Clamped between two covers, this see-through shell carries a micro servo's motor and potentiometer below its gears. From the case centre, with z = 0 at the lower joint (22.5 x 12.2 mm) and 9.0 at the upper: the motor, 10 mm round with 8 mm flats across x, sits at x = -6.18 with its face at z = 7.4 and a 4.0 x 0.7 mm nose; the potentiometer, 9.5 mm round, at x = 5.15 with its face at 7.4, a 1.3 mm shaft and a 1.2 mm peg at x = 8.35; a 1.2 mm gear pin at x = -0.85 starts at z = 5.1. A 9.1 mm gear turns on the pin from z = 8.55 and another on the shaft from 9.55; tooth forces reach 37 N. Screws, 1 mm, pass at (-9.85, 4.7) and (9.85, -4.7), with locating points at the other corners; three 1.2 mm cores leave by a 4.1 mm end slot at +x, which widens to 5.1 mm at the inner face of the lower cover's 1 mm wall, but only down to z = -4.35, facing a jaw at x = 9.1 that is flat from z = -4.9 to -3.6. Yearly need: 500,000.

One 1 mm deck carries everything: motor and potentiometer push in from below, gears stack from above. Moulding it in polycarbonate with the pin seat, the nose seat and the shaft hole in one piece fixes their centres.

Four small ribs in each round seat crush by 0.05 mm, so the motor's nose and the potentiometer sit without play. A partition 1.35 mm thick keys the motor by its flat. The pin's boss has only about 0.6 mm of wall, so the pin is a push fit, 3.45 mm deep, and not a press fit.

Bosses 2.5 mm across hold the two gears at their heights. The second has a wider foot, cut back to stay 0.15 mm clear of the first gear's rim.

A tongue closes the lead's slot and leaves 0.95 mm to the jaw for a 1.2 mm core. It widens inward from 4.0 to 5.2 mm over its 1.2 mm thickness, 5.0 mm at the wall's inner face, so the cover's end wall holds it when the lead is tugged. Tabs and pegs on the upper rim locate the top cover.

The part in CadQuery (millimetres):

```python
"""Middle case. Z is measured from the servo's base, so the lower joint, z = 0 in the text above, lies at 6.7 here."""

import cadquery as cq

LENGTH, WIDTH, CORNER, WALL = 22.5, 12.2, 0.5, 1.0
STOUT_WALL = 1.2  # the case's sides
DRAFT = 0.5
EDGE = 0.2
LEAD_IN = 0.15
SEAM = 6.7
TOP_SEAM = 15.7
DECK = 15.1  # sunk below the middle case's rim
OUTPUT_X = 5.15
SLOT_WIDTH, TONGUE_END = 4.1, 2.5
DOVETAIL = 0.6
SCREW_HOLE = 1.1
SCREW_INSET = 1.4
PILLAR_D = 3.1
PEG_D, PEG_HEIGHT = 1.0, 1.2
TAB_LENGTH, TAB_THICK, TAB_HEIGHT, TAB_X = 3.8, 0.45, 0.7, 4.4
PLAY = 0.05
RUN_PLAY = 0.03
SEAT_PLAY = 0.1
END_FLOAT = 0.15
CRUSH, CRUSH_RIB_D, CRUSH_RIBS = 0.05, 0.4, 4
STAGE_1_CENTRES, STAGE_1_WHEEL_TIP_D = 5.33, 9.1  # the centres allow for the pinion's growth on its shaft
STAGE_4_CENTRES = 6.0
FACE_1 = 0.7
GAP_1 = 0.3
GEAR_GAP = 0.2
PIN_D, PIN_LENGTH, PIN_TOP, THRUST_BOSS = 1.2, 14.0, 25.8, 2.5
POT_SHAFT_D = 1.3
MOTOR_D = 10.0
MOTOR_FLATS = 8.0
NOSE_D = 4.0
PARTITION, PARTITION_DEPTH, POCKET_PLAY = 1.35, 5.9, 0.12
POT_D = 9.5
POT_SEAT_DEPTH = 2.2
POT_PEG_D = 1.2
POT_PEG_X = 3.2
PIN_X = OUTPUT_X - STAGE_4_CENTRES
MOTOR_X = PIN_X - STAGE_1_CENTRES
CORNER_X, CORNER_Y = LENGTH / 2 - SCREW_INSET, WIDTH / 2 - SCREW_INSET
SCREWS = [(-CORNER_X, CORNER_Y), (CORNER_X, -CORNER_Y)]
PEGS = [(-CORNER_X, -CORNER_Y), (CORNER_X, CORNER_Y)]
UNDER_DECK = DECK - WALL
GEAR_1_Z = DECK + END_FLOAT
GEAR_2_Z = GEAR_1_Z + FACE_1 + GAP_1
PIN_Z = PIN_TOP - PIN_LENGTH
POT_SHAFT_BORE = POT_SHAFT_D + RUN_PLAY
TABS = [(TAB_X, side * (WIDTH / 2 - WALL + TAB_THICK / 2)) for side in (1, -1)]
TONGUE_X = LENGTH / 2 - STOUT_WALL


def level(z, x=0):
    return cq.Workplane("XY", origin=(x, 0, z))


def cone(bottom_radius, top_radius, height, x, y, z):
    return cq.Solid.makeCone(bottom_radius, top_radius, height, cq.Vector(x, y, z))


def ribbed_seat(diameter):
    """A bore with play round a part of that diameter, and ribs that the part crushes."""
    return (
        cq.Sketch()
        .circle((diameter + SEAT_PLAY) / 2)
        .parray((diameter + CRUSH_RIB_D) / 2 - CRUSH, 180 / CRUSH_RIBS, 360, CRUSH_RIBS)
        .circle(CRUSH_RIB_D / 2, mode="s")
    )


def tongue_section(play):
    """A dovetail, so that a tug on the lead is carried by the bottom cover's end wall."""
    inner, outer = TONGUE_X - play, LENGTH / 2
    half = SLOT_WIDTH / 2 - PLAY + play
    return [(inner, -half - DOVETAIL), (outer, -half), (outer, half), (inner, half + DOVETAIL)]


def case_room(wall=WALL, pillar=PILLAR_D):
    """The inside of a shell at its rim, between the four corner pillars."""
    return (
        cq.Sketch()
        .rect(LENGTH - 2 * wall, WIDTH - 2 * wall)
        .push(SCREWS + PEGS)
        .circle(pillar / 2, mode="s")
        .reset()
        .clean()
    )


def motor_pocket(play):
    """The mouth of the motor's pocket, which scoops the walls and pillars beside it."""
    return (
        cq.Sketch()
        .push([(MOTOR_X, 0)])
        .circle(MOTOR_D / 2 + play)
        .rect(MOTOR_FLATS + 2 * play, 2 * MOTOR_D, mode="i")
        .reset()
    )


motor_side = MOTOR_X + MOTOR_FLATS / 2 + PLAY
outline = cq.Sketch().rect(LENGTH, WIDTH).vertices().fillet(CORNER).reset()
body = level(SEAM).placeSketch(outline).extrude(TOP_SEAM - SEAM, taper=DRAFT)

# Rooms over and under the deck, and the motor's pocket
body = (
    body.cut(level(TOP_SEAM).placeSketch(case_room(STOUT_WALL)).extrude(DECK - TOP_SEAM))
    .cut(level(SEAM).placeSketch(case_room(STOUT_WALL)).extrude(UNDER_DECK - SEAM, taper=DRAFT))
    .cut(level(SEAM).placeSketch(motor_pocket(POCKET_PLAY)).extrude(UNDER_DECK - SEAM, taper=DRAFT))
)

# Partition that keys the motor by its flat, with the boss for the gear pin
body = body.union(
    level(UNDER_DECK, motor_side + PARTITION / 2)
    .rect(PARTITION, WIDTH - WALL)
    .extrude(-PARTITION_DEPTH, taper=DRAFT)
).union(
    level(UNDER_DECK, PIN_X)
    .circle(PIN_X - motor_side - PLAY)
    .extrude(PIN_Z - WALL - UNDER_DECK, taper=DRAFT)
)

# Seat for the potentiometer
pot_wall = (
    cq.Sketch()
    .push([(OUTPUT_X, 0)])
    .circle((POT_D + SEAT_PLAY) / 2 + WALL)
    .reset()
    .rect(LENGTH - WALL, WIDTH - WALL, mode="i")
)
body = (
    body.union(level(UNDER_DECK).placeSketch(pot_wall).extrude(-POT_SEAT_DEPTH))
    .cut(level(UNDER_DECK, OUTPUT_X).placeSketch(ribbed_seat(POT_D)).extrude(-POT_SEAT_DEPTH))
    .cut(
        cone(
            (POT_D + SEAT_PLAY) / 2, POT_D / 2 - 2 * CRUSH, 3 * LEAD_IN,
            OUTPUT_X, 0, UNDER_DECK - POT_SEAT_DEPTH,
        )
    )
)

# Thrust bosses for gears 1 and 2 on the deck
step = (
    cq.Sketch()
    .push([(OUTPUT_X, 0)])
    .circle(POT_SHAFT_BORE / 2 + STOUT_WALL)
    .reset()
    .push([(PIN_X, 0)])
    .circle(STAGE_1_WHEEL_TIP_D / 2 + END_FLOAT, mode="s")
    .reset()
)
body = body.union(level(DECK).placeSketch(step).extrude(GEAR_2_Z - GEAR_GAP - DECK))
for x, gear_z in ((PIN_X, GEAR_1_Z), (OUTPUT_X, GEAR_2_Z)):
    body = body.union(level(DECK, x).circle(THRUST_BOSS / 2).extrude(gear_z - DECK))

# Tabs and pegs on the rim locate the top cover
body = (
    body.union(level(TOP_SEAM).pushPoints(TABS).rect(TAB_LENGTH, TAB_THICK).extrude(TAB_HEIGHT))
    .union(level(TOP_SEAM).pushPoints(PEGS).circle(PEG_D / 2).extrude(PEG_HEIGHT))
    .faces(">Z")
    .edges()
    .chamfer(LEAD_IN)
)

# Tongue that closes the lead's slot, rounded where the lead bends over it
body = (
    body.union(level(SEAM).polyline(tongue_section(0)).close().extrude(TONGUE_END - SEAM, taper=DRAFT))
    .faces("<Z")
    .edges("<X")
    .fillet(EDGE)
)

# Ribbed seat for the motor's nose
body = body.cut(level(UNDER_DECK, MOTOR_X).placeSketch(ribbed_seat(NOSE_D)).extrude(WALL)).cut(
    cone(NOSE_D / 2 + LEAD_IN, NOSE_D / 2 - 2 * CRUSH, LEAD_IN + 2 * CRUSH, MOTOR_X, 0, UNDER_DECK)
)

# Blind seat for the gear pin, a push fit that the top cover shuts in; a press would crack the boss
body = body.cut(level(PIN_Z, PIN_X).circle(PIN_D / 2).extrude(GEAR_1_Z - PIN_Z)).cut(
    cone(PIN_D / 2, PIN_D / 2 + LEAD_IN, LEAD_IN, PIN_X, 0, GEAR_1_Z - LEAD_IN)
)

# Holes: potentiometer shaft and peg, screws, sockets for the bottom cover's pegs
for x, diameter in ((OUTPUT_X, POT_SHAFT_BORE), (OUTPUT_X + POT_PEG_X, POT_PEG_D + 2 * PLAY)):
    body = body.cut(level(UNDER_DECK, x).circle(diameter / 2).extrude(GEAR_2_Z - UNDER_DECK)).cut(
        cone(diameter / 2 + LEAD_IN, diameter / 2, LEAD_IN, x, 0, UNDER_DECK)
    )
body = body.cut(level(SEAM).pushPoints(SCREWS).circle(SCREW_HOLE / 2).extrude(TOP_SEAM - SEAM))
for x, y in PEGS:
    body = body.cut(cone(SCREW_HOLE / 2, SCREW_HOLE / 2 - LEAD_IN / 2, UNDER_DECK - SEAM, x, y, SEAM))

result = body
```
